A robot arm stands on a steel box whose top is 400 mm above the floor, and this part ties the box to a concrete floor. The box is 260 mm square outside with 6 mm walls, stands centred on the part and never comes off; the floor offers four M12 anchors on a 340 mm square about the same centre. The arm tips the box with up to 550 N m, in any direction, and any tilt is magnified at a fork 1.5 m out. Floor space is 450 mm square, the room is indoors and is wiped down, and 300 are needed a year.

The anchors lie off the box's corners, 40 mm outside it both ways, so a flat plate does the job. I make it 400 mm square, which leaves 30 mm from each anchor's centre to the edge, with corners of 20 mm radius.

With the moment along one side, two anchors pull about the opposite edge: 550 / 0.37 / 2 = 740 N each. Over the 57 mm to the box's corner that is a small bending load for S235, so stiffness sets the thickness, not strength. I take 12 mm, which also stays flatter when the box is welded on.

A 180 mm hole in the middle, where nothing bears, saves 2.4 kg. The plate is laser cut, and the 14 mm anchor holes are drilled, 2 mm over the anchors to take up their error. It is powder coated together with the welded box.

CAD program (build123d, mm):

```python
"""Floor plate."""

from build123d import *

PEDESTAL_PLATE = 12
FLOOR_PLATE, FLOOR_CORNER, ANCHOR_PITCH, ANCHOR_HOLE = 400, 20, 340, 14
PEDESTAL_WINDOW = (180, 270)


def corners(width, height, x=0):
    return [(x + i * width / 2, j * height / 2) for i, j in ((1, 1), (-1, 1), (-1, -1), (1, -1))]


with BuildPart() as plate:
    with BuildSketch():
        RectangleRounded(FLOOR_PLATE, FLOOR_PLATE, FLOOR_CORNER)
        Circle(PEDESTAL_WINDOW[0] / 2, mode=Mode.SUBTRACT)
        with Locations(*corners(ANCHOR_PITCH, ANCHOR_PITCH)):
            Circle(ANCHOR_HOLE / 2, mode=Mode.SUBTRACT)
    extrude(amount=PEDESTAL_PLATE)

result = plate.part
```
